- Covers a toy's dust bin. A child pulls up its rear edge, tips it and lifts it off; pressing shuts it.
- Datum: body centre, X forward; depths from the shell's top.
- Recess: 3 mm deep, 0.25 mm outside a D that starts at X -4.2. Its arcs are R460 to bearing ±4°, R54 to ±30°, R22 to ±100°, R42 to ±135°, then R76.8.
- Front slots at (-8.4, ±46.8), facing ±20°: 9.1 wide, reaching 2.9 outward under an edge 3.8 deep.
- Rear slots at (-69.2, ±39.6), facing ±149°: 8 wide, outer face 0.25 outside the D at its lower edge, 9.5 deep, and flared to 1.3 outside at the mouth.
- Fingernail dimple in the shell at X -78.
- Filter ring under the lid, centred at (-56, 0): 36.5 in diameter, top 5 deep. Four 2 mm pins on its edge, at 45° to X, end 1.8 deep.
- Carries a D window, 71.5 × 36.4 × 1.5, front at X -20.4. Its 6 mm clips at (-21.3, ±23.0) and (-49.6, ±23.9) catch 5.7 deep.
- 133 N pressed on top.
- 100,000 a year.

A hinge pin would be one more piece and would stop the lid from lifting off, so I mould the fastenings on. Two tongues, 7.5 mm wide, reach 1.5 mm past the lid's front edge, in under the shell, and let the lid tip. Two hooks snap in at the rear.

The lid is injection moulded ABS, 1.5 mm thick. A rim 1.2 mm wide goes down to the recess's floor and carries a press on the top; the middle of the span is to be tested.

Each hook is about 1.2 mm thick at its root and bends some 0.5 mm over 8.5 mm, a strain of 1.5 × 1.2 × 0.5/8.5² = 1.2 %, which ABS bears every day. The barb's upper face slopes, so a plain pull frees it. The tips are drawn in by 0.45 mm to find their slots.

At the rear the edge is set back 1.5 mm, and the rim steps inward over 28 mm to leave a grip for a fingernail. A stepped frame with four lugs takes the window.

CAD program (CadQuery, mm):

```python
"""Lid, in its place on the toy: X and Y from the body's centre, Z up from the ground, the shell's top at Z 54."""

import math
import cadquery as cq

WALL, THIN = 1.6, 1.2
DRAFT, FINE_DRAFT, SHUT_OFF = 1, 0.6, 3  # the last where the mould's steel shuts on steel
GAP = 0.2  # by which a tongue's root is thicker than the rim
RUN = 0.15  # gap round the window, a side
LEAD_IN = 0.3
BODY_R = 85
TOP_Z = 54
LID = (-4.2, ((460, 4), (54, 30), (22, 100), (42, 135)))
WINDOW = (-20.4, ((300, 5), (10.5, 115), (34, 160)))
LID_T = 1.5
LEDGE_Z = 51
LID_UNDER_Z = TOP_Z - LID_T
NOTCH_W, NOTCH_DEPTH, GRIP_W = 60, 1.5, 28
TONGUE_ANGLE, TONGUE_W, TONGUE_REACH, TONGUE_CATCH_Z, TONGUE_Z = 20, 7.5, 1.5, 50.2, 47.8
HOOK_ANGLE, HOOK_W, HOOK_T, HOOK_BARB, HOOK_CATCH_Z = 149, 7, 1, 0.75, 44.5  # so that ABS bears the bend
HOOK_POINT = 0.45
WINDOW_Z = 52.7
WINDOW_LEDGE = 1.6
CLIP_ANGLES = (4.4, -4.4, 144, -144)
CLIP_W = 6
CLIP_CATCH_Z = 48.3
FAN_X = -56
RING_D = 36.5


def way(angle, length=1):
    return cq.Vector(math.cos(math.radians(angle)), math.sin(math.radians(angle)), 0) * length


def lean(height, draft=DRAFT):
    return height * math.tan(math.radians(draft))


def block(length, width, z0, z1, draft=FINE_DRAFT):
    """A block from height z0 to z1, narrowing by the draft on its way."""
    if draft < 0:
        growth = 2 * lean(abs(z1 - z0), -draft)
        return block(length + growth, width + growth, z1, z0, -draft)
    plane = cq.Plane(origin=(0, 0, z0), xDir=(1, 0, 0), normal=(0, 0, z1 - z0))
    return cq.Workplane(plane).rect(length, width).extrude(abs(z1 - z0), taper=draft)


def prism(corners, width):
    """Extrudes corners that lie in the XZ plane to both sides of it."""
    return cq.Workplane("XZ").polyline(corners).close().extrude(width / 2, both=True)


def arcs_of(outline):
    """Centre, radius and the normal's first and last bearing for each arc of a D outline's left half."""
    front, bends = outline
    point, first, arcs = cq.Vector(front, 0, 0), 0, []
    for radius, last in (*bends, (None, 180)):
        radius = radius or point.y / way(first).y
        centre = point - way(first, radius)
        arcs.append((centre, radius, first, last))
        point, first = centre + way(last, radius), last
    return arcs


def d_shape(outline, z, grow=0):
    """A D outline at height z, ready to extrude."""
    nose, *sides, tail = arcs_of(outline)
    arcs = [
        (nose[0], nose[1], -nose[3], nose[3]),
        *sides,
        (tail[0], tail[1], tail[2], 360 - tail[2]),
        *[(cq.Vector(c.x, -c.y, 0), radius, -last, -first) for c, radius, first, last in reversed(sides)],
    ]
    start = nose[0] + way(-nose[3], nose[1] + grow)
    shape = cq.Workplane("XY", origin=(0, 0, z)).moveTo(start.x, start.y)
    for centre, radius, first, last in arcs:
        middle = centre + way((first + last) / 2, radius + grow)
        end = centre + way(last, radius + grow)
        shape = shape.threePointArc((middle.x, middle.y), (end.x, end.y))
    return shape.close()


def on_edge(outline, angle):
    """The place on a D outline whose outward normal, its X, has that bearing."""
    centre, radius = next(arc[:2] for arc in arcs_of(outline) if abs(angle) <= arc[3])
    point = centre + way(abs(angle), radius)
    return cq.Location(cq.Vector(point.x, math.copysign(point.y, angle), 0), cq.Vector(0, 0, 1), angle)


def at(places, part, shift=0):
    """Copies of a part at the places, each shifted along the place's X."""
    offset = cq.Location(cq.Vector(shift, 0, 0))
    return cq.Workplane("XY").newObject([part.val().moved(place * offset) for place in places])


def barb_back(root, catch, barb, ramp=0):
    """A snap hook's outer face (x, z), from its root down to the barb; ramp slopes the barb, so that it lets go."""
    return [(0.02, root), (0.02 + lean(root - catch, FINE_DRAFT), catch), (barb, catch - ramp)]


def hook(back, width, thickness, inset=0):
    """A snap hook that hangs down, with its barb toward +X; its tip is drawn back by the inset."""
    root, (barb, point) = back[0][1], back[-1]
    tip = point - 2.2
    corners = [(-thickness - lean(root - tip), root), *back, (barb, point - 0.4), (-inset, tip), (0.1 - thickness, tip)]
    return prism(corners, 2 * width).intersect(block(4 * thickness + 2, width, root, tip, SHUT_OFF))


TONGUES, HOOKS = ([on_edge(LID, side * angle) for side in (1, -1)] for angle in (TONGUE_ANGLE, HOOK_ANGLE))
CLIPS = [on_edge(WINDOW, angle) for angle in CLIP_ANGLES]
TONGUE_BACK = [(0.02, LID_UNDER_Z + 0.5), (0.02, TONGUE_CATCH_Z), (TONGUE_REACH, TONGUE_Z + 0.7)]
HOOK_BACK = barb_back(LID_UNDER_Z + 0.5, HOOK_CATCH_Z + 0.15, HOOK_BARB, 0.7)


def lid_shape(height, grow=0):
    """The lid's outline, set back at the rear for a fingernail, extruded up from the ledge."""
    notch = cq.Workplane("XY", origin=(-BODY_R, 0, LEDGE_Z)).rect(40, NOTCH_W - 2 * grow).extrude(height)
    return (
        d_shape(LID, LEDGE_Z, grow).extrude(height)
        .cut(notch)
        .union(d_shape(LID, LEDGE_Z, grow - NOTCH_DEPTH).extrude(height))
    )


def make_lid():
    under, frame_z, rib_r = LID_UNDER_Z, WINDOW_Z - 1.4, RING_D / 2 + 1.8
    rim_h = under - LEDGE_Z
    tongue = prism(
        [(-THIN - GAP, under + 0.5), *TONGUE_BACK, (TONGUE_REACH, TONGUE_Z), (0, TONGUE_Z), (-1, TONGUE_Z + 1.5)],
        2 * TONGUE_W,
    ).intersect(block(8, TONGUE_W, under + 0.5, TONGUE_Z, SHUT_OFF))
    latch = hook(HOOK_BACK, HOOK_W, HOOK_T, HOOK_POINT)

    lid = lid_shape(TOP_Z - LEDGE_Z).faces(">Z").edges().chamfer(LEAD_IN)
    lid = lid.cut(lid_shape(rim_h, -THIN))

    # The rim steps in round the filter, which leaves a grip under the lid's edge
    fan = cq.Workplane("XY", origin=(FAN_X, 0, LEDGE_Z))
    bay = (
        cq.Workplane("XY", origin=(FAN_X - rib_r - 0.5, 0, LEDGE_Z))
        .rect(12, GRIP_W + 2 * THIN)
        .extrude(rim_h)
        .cut(fan.circle(rib_r).extrude(rim_h))
        .intersect(d_shape(LID, LEDGE_Z, -NOTCH_DEPTH - 0.5).extrude(rim_h))
    )
    fan = cq.Workplane("XY", origin=(FAN_X, 0, LEDGE_Z))
    grip = (
        cq.Workplane("XY", origin=(FAN_X - rib_r - 2.3, 0, LEDGE_Z))
        .rect(13, GRIP_W)
        .extrude(rim_h)
        .cut(fan.circle(rib_r + THIN).extrude(rim_h))
    )
    lid = lid.union(bay).cut(grip)
    lid = lid.cut(at(HOOKS, block(6, HOOK_W + 2.6, under, LEDGE_Z, -DRAFT)))

    # Window frame, with a lug for each of the window's clips
    lid = lid.union(d_shape(WINDOW, frame_z, WALL).extrude(under - frame_z))
    lid = lid.union(at(CLIPS, block(1.4, CLIP_W + 0.6, CLIP_CATCH_Z, under, -FINE_DRAFT), 0.6))
    opening = cq.Solid.makeLoft(
        [
            d_shape(WINDOW, WINDOW_Z, RUN).val(),
            d_shape(WINDOW, TOP_Z, RUN + lean(TOP_Z - WINDOW_Z)).val(),
        ],
        True,
    )
    lid = lid.cut(cq.Workplane(obj=opening))
    lid = lid.cut(d_shape(WINDOW, frame_z, -WINDOW_LEDGE).extrude(WINDOW_Z - frame_z))
    lid = lid.cut(at(CLIPS, block(3, CLIP_W + 1, WINDOW_Z, CLIP_CATCH_Z - 1, -FINE_DRAFT), RUN - 1.5))
    lid = lid.cut(at(CLIPS, block(3, CLIP_W + 1, WINDOW_Z, TOP_Z, -SHUT_OFF), RUN - 1.5))

    return lid.union(at(TONGUES, tongue)).union(at(HOOKS, latch))


result = make_lid()
```
